A packing machine's welded base needs a cover along its right side, with a conveyor passing through it. Datum: x outward from the side beam's middle, y to the rear from mid-length, z up from the tops of the cross bearers.

- Corner posts leave 1640 mm of length. The outer face lies at x 60; the deck's edge inside is at x -56.
- Five bearers take M6 screws at x 0, y -780, -600, -240, 300 and 760.
- The base beam's underside is at z -220; allow 3 mm for weld error.
- The conveyor is 263 mm wide, centred on y -420, and stands at z -80. Its two tracks are lowered in one by one; screw heads stand out 4.4 mm from their outer sides.
- An electrical cabinet stands on the cover between y 45 and 812. Its earth screw, M6, passes at x 25, y 300.
- Cables enter the outer face through a 44 mm bush at y 680, z -42.
- Drips and daily wiping. 40 needed yearly.

One folded sheet covers the top, face and lower edge of the base. I use 1.9 mm DC01, laser-cut with all its holes, then folded and painted; no tool is needed for 40 a year.

The top flange lies on the bearers and reaches in to x -55, 1 mm short of the deck. The cabinet presses it onto steel at the bearers at y 300 and 760; between them the cabinet's own floor must span, not this sheet. A 40 mm lip turns under the beam with 3 mm of play, stiffening the lower edge. The length is 1636 mm, which leaves 2 mm at each post.

The conveyor needs a notch 272 mm wide, about 4.6 mm clear of the conveyor's plates on each side. The screw heads would pass the top flange with only 0.2 mm, so each track is lowered 2 mm nearer the middle and then moved out; the heads end up below the flange. The notch removes the top flange there and cuts the face down to 1 mm below the conveyor's seat. About 144 mm of face remains below it and keeps both halves in one piece.

The part in build123d (millimetres):

```python
"""Right skirt. x and y are as in the brief; z = 0 lies 340 below the bearers' tops."""

from math import radians, sin, tan
from build123d import *

X, Y, Z = Vector(1, 0, 0), Vector(0, 1, 0), Vector(0, 0, 1)
CUT = Mode.SUBTRACT


def around(middle, size):
    return middle - size / 2, middle + size / 2


SKIN = 1.9
T6 = 6.35
CLEAR = {4: 4.5, 5: 5.5, 6: 6.6, 8: 9, 10: 11}
HALF_X, HALF_Y = 750, 1000  # fascia planes
POST_REACH = 180
SOFFIT = 115
COVER_GAP = 2
TUBE = 100
INSET = 60
COLUMN_X = HALF_X - INSET
BASE_Z = 120
SILL_Z = 260
BASE_TOP = 340
COVER_PLAY = 3  # the skirt is so much higher inside than the welded base; the gap stays open between the beam and the lip
DECK_Z = BASE_TOP + T6
BEARER_Y = (-780, -600, -240, 300, 760)
DUCT_D = 44
TRENCH = 136  # half the gap for the carton conveyor
WRIST = (-420, 1335)
CARTON_Y = WRIST[0]
FRAME_EARTH = (715, BEARER_Y[3])
SKIRT_DUCT = (680, 298)


def block(x, y, z, mode=Mode.ADD):
    """A box between two values of each coordinate."""
    with Locations((sum(x) / 2, sum(y) / 2, sum(z) / 2)):
        Box(abs(x[1] - x[0]), abs(y[1] - y[0]), abs(z[1] - z[0]), mode=mode)


def on(point, normal=Z, x_dir=None):
    """The place whose z is that normal."""
    normal = Vector(normal)
    return Plane(origin=point, z_dir=normal, x_dir=x_dir or (Y if abs(normal.X) > 0.9 else X)).location


def pegs(d, points, along, length, mode=Mode.ADD):
    with Locations(*[on(p, along) for p in points]):
        Cylinder(d / 2, length, align=(Align.CENTER, Align.CENTER, Align.MIN), mode=mode)


def holes(d, points, along, depth):
    pegs(d, points, along, depth, CUT)


def outline(points, plane=Plane.XY):
    """A polygon; a third number rounds that corner."""
    ends = []
    for before, here, after in zip(points[-1:] + points[:-1], points, points[1:] + points[:1]):
        p, r = Vector(*here[:2]), here[2] if len(here) > 2 else 0
        a, b = (Vector(*before[:2]) - p).normalized(), (Vector(*after[:2]) - p).normalized()
        half = radians(a.get_angle(b)) / 2
        ends.append((p + a * (r / tan(half)), p + (a + b).normalized() * (r / sin(half) - r), p + b * (r / tan(half))) if r else (p, None, p))
    with BuildSketch(plane) as sketch:
        with BuildLine():
            for (start, middle, end), following in zip(ends, ends[1:] + ends[:1]):
                if middle is not None:
                    ThreePointArc(start, middle, end)
                Line(end, following[0])
        make_face()
    return sketch.sketch


def folded(points, t, plane=Plane.XY):
    """The section of a sheet that lies to the left of this line, bent at a radius of one thickness; plate at two."""
    line, r = [Vector(*p) for p in points], t if t < T6 else 2 * t
    ways = [(b - a).normalized() for a, b in zip(line, line[1:])]
    near, far = [], []
    for p, a, b in zip(line, ways[:1] + ways, ways + ways[-1:]):
        q, turn = p + Z.cross(a + b) * (t / (1 + a.dot(b))), a.cross(b).Z
        radii = (0, 0) if abs(turn) < 1e-6 else (r + t, r) if turn > 0 else (r, r + t)
        near.append((p.X, p.Y, radii[0]))
        far.append((q.X, q.Y, radii[1]))
    return outline(near + far[::-1], plane)


SIDE_HALF = HALF_Y - POST_REACH - COVER_GAP
SKIRT_LOW = BASE_Z - COVER_PLAY


def channel(low, high, low_lip):
    """The outer line of a fascia or skirt: inward from its face, and up."""
    return [(SOFFIT, high + SKIN), (0, high + SKIN), (0, low - SKIN), (low_lip, low - SKIN)]


def side_channel(side, line):
    """That section along a side, about the side beam's middle."""
    points = [(side * (INSET - a), z) for a, z in line]
    return folded(points[::-side], SKIN, Plane.XZ)


side = 1

with BuildPart() as part:
    extrude(side_channel(side, channel(SKIRT_LOW, BASE_TOP, 40)), SIDE_HALF, both=True)
    block((-TUBE, TUBE), around(CARTON_Y, 2 * TRENCH), (SILL_Z - 1, DECK_Z), CUT)
    holes(CLEAR[6], [(0, y, BASE_TOP) for y in BEARER_Y] + [(FRAME_EARTH[0] - COLUMN_X, FRAME_EARTH[1], BASE_TOP)] * (side > 0), Z, SKIN)
    if side > 0:
        holes(DUCT_D, [(INSET, *SKIRT_DUCT)], -X, SKIN)

result = part.part
```
